- Seals the gap between a thin end plate and the edges of two plastic shells at a robot's wing tip. Rain and spray, no standing water.
- Datum: wheel axle's line, on the plate's inner face.
- Plate: egg-shaped, from 41 ahead of the axle to 111 behind, 47 above to 55 below.
- Shell edges: 2 thick, 5 from the plate, but either may stray by 1.5 nearer or further. They must not be pushed out of shape.
- A metal bracket, 3 thick, lies on the plate's side of the gap: a web of 28 radius round the axle, widening to a foot from 13 ahead to 69 behind, down to 32 below the axle.
- 400 a year: 200 for left wing tips, 200 for right ones.

The gap ranges from 3.5 to 6.5 mm, so the seal must follow 3 mm of variation and still push only lightly. Soft closed-cell EPDM foam does this. At 8 mm thick it is squeezed by 3 mm at the nominal gap, and by 1.5 mm at the widest. It presses with about 10 kPa, which doesn't bend the shells.

It is laser cut from self-adhesive sheet, which needs no tool. The adhesive must face the plate, and the outline isn't symmetrical, so gaskets all cut from the same side of the sheet would fit only one wing tip. 200 are therefore cut with the sheet's adhesive side down, for the left, and 200 with it up, for the right. One outline serves for both. Its outer edge follows the end plate, so the two are easily lined up by hand and the shells' thin edges land on foam.

The middle is cut out round the bracket with 0.5 mm to spare. Foam caught between bracket and plate would hold the plate off its seat. Below the bracket's foot, a band of foam remains to close the lower shell's edge.

The model, in build123d:

```python
"""Tip gasket. It lines the end plate, round the tip bracket.
From the axle's line, x points forward, y up and z to the robot's right. The left plate's inner face lies on z = 0, the right one's on z = 8.
The adhesive is on the face toward the plate: the sheet is cut with it down for the left, and up for the right."""

import math
from build123d import *

SIDES = (-1, 1)  # lower and upper flank of the egg
TIP_GASKET_T = 8
FLOOR_Z = -35  # underside of the lower shell
END_NOSE, END_TAIL, END_FLANK_R = (-10, -4, 51), (-98, -4, 13), 150  # x, y and radius of the end plate's arcs
TUBE_Y = -28
FOOT_L = 82
BRACKET_T = 3
BRACKET_R = 4
TIP_WEB_R = 28
PAD_T = 3
PAD_Z = FLOOR_Z + PAD_T


def end_plan():
    """An egg of four arcs; x points forward, and y up."""
    nose, tail = Vector(END_NOSE[:2]), Vector(END_TAIL[:2])
    a, b, c = END_FLANK_R - END_NOSE[2], END_FLANK_R - END_TAIL[2], (tail - nose).length
    back = (tail - nose) / c
    centres = [nose + back.rotate(Axis.Z, s * math.degrees(math.acos((a * a + c * c - b * b) / (2 * a * c)))) * a for s in SIDES]
    fore, aft = ([centre + (end - centre).normalized() * END_FLANK_R for centre in centres] for end in (nose, tail))
    with BuildSketch() as plan:
        with BuildLine():
            ThreePointArc(fore[0], nose - back * END_NOSE[2], fore[1])
            RadiusArc(fore[1], aft[1], -END_FLANK_R)
            ThreePointArc(aft[1], tail + back * END_TAIL[2], aft[0])
            RadiusArc(aft[0], fore[0], -END_FLANK_R)
        make_face()
    return plan.sketch


def bracket_outline(hand, radius, sole, bottom):
    """A bracket seen along the axle, down to y = bottom; its foot stands on y = sole, and x points forward if hand is 1."""
    knee = sole + BRACKET_R + BRACKET_T
    front, rear = hand * (TUBE_Y + FOOT_L / 2), Vector(hand * (TUBE_Y - FOOT_L / 2), knee + 4)
    touch = rear.normalized().rotate(Axis.Z, -hand * math.degrees(math.acos(radius / rear.length))) * radius
    with BuildSketch() as outline:
        Circle(radius)
        with Locations((0, knee + 1)):
            Rectangle(2 * radius, radius, align=(Align.CENTER, Align.MAX), mode=Mode.SUBTRACT)
        with BuildLine():
            Polyline((front, 0), (front, bottom), (rear.X, bottom), rear, touch, close=True)
        make_face()
    return outline.sketch


with BuildPart() as gasket:
    with BuildSketch():
        add(end_plan())
        with BuildSketch(mode=Mode.SUBTRACT):
            add(bracket_outline(1, TIP_WEB_R, PAD_Z, PAD_Z))
            offset(amount=0.5)
    extrude(amount=TIP_GASKET_T)

result = gasket.part
```
